- Clamps two bearing rings, a motor hub and a brake hub in one row against a shoulder on a hollow shaft.
- The shaft ends in an M24 × 0.75 thread, 3.5 mm long.
- The nut presses on the floor of a recess in the brake hub, 37 mm across. From that floor there are 4.1 mm until the next part.
- It can only be reached from behind, along the axis, before that next part goes on. A 20 mm tube already stands through the shaft by then and ends 21.5 mm behind the recess floor.
- A magnetic encoder ring runs 5 mm from the recess floor, and a brake magnet sits close by; stray flux between them is unwelcome.
- Axial thrust of about 70 N, up to 3,320 rpm, with frequent reversals. Threadlocker may be used.
- One per joint, 2,000 joints a year.

Room is short along the axis, so the nut is a plain ring 3 mm high. That gives almost four turns of the 0.75 mm thread, plenty for 70 N of thrust plus the clamping.

No spanner can reach its side in the recess. Four slots, 3 mm wide and 2 mm deep, are therefore cut into the rim for a socket with pegs. Their bottoms are round, as a 3 mm cutter leaves them, so the pegs need round noses. The socket must be hollow to pass over the tube and the shaft's end, which stands 0.2 mm out of the nut, so it has a bore above 24 mm that runs 20 mm deep behind the nut. At 32 mm outside, the nut leaves 2.5 mm all round for the socket's wall, and 2 mm of metal stays between each slot and the thread. Four equal slots also keep it in balance.

I use 303 stainless. It is barely magnetic, so it doesn't lead the brake's flux toward the encoder ring, and it cuts freely on the lathe. The nut is turned, the slots are milled and the edges are broken by 0.2 mm. Threadlocker secures it against the reversals, which saves a tab washer's height.

CAD program (CadQuery, mm):

```python
"""Lock nut."""

import cadquery as cq

NUT_M = 24
NUT_D = 32
NUT_H = 3
NUT_SLOTS, NUT_SLOT_W, NUT_SLOT_DEPTH = 4, 3, 2

nut = (
    cq.Workplane("XY")
    .circle(NUT_D / 2)
    .circle(NUT_M / 2)
    .extrude(NUT_H)
    .edges("%CIRCLE")
    .chamfer(0.2)
)

slots = (
    cq.Workplane("XY")
    .polarArray(NUT_D / 2, 0, 360, NUT_SLOTS)  # for the socket's pegs
    .slot2D(2 * NUT_SLOT_DEPTH, NUT_SLOT_W)
    .extrude(NUT_H)
)

result = nut.cut(slots)
```
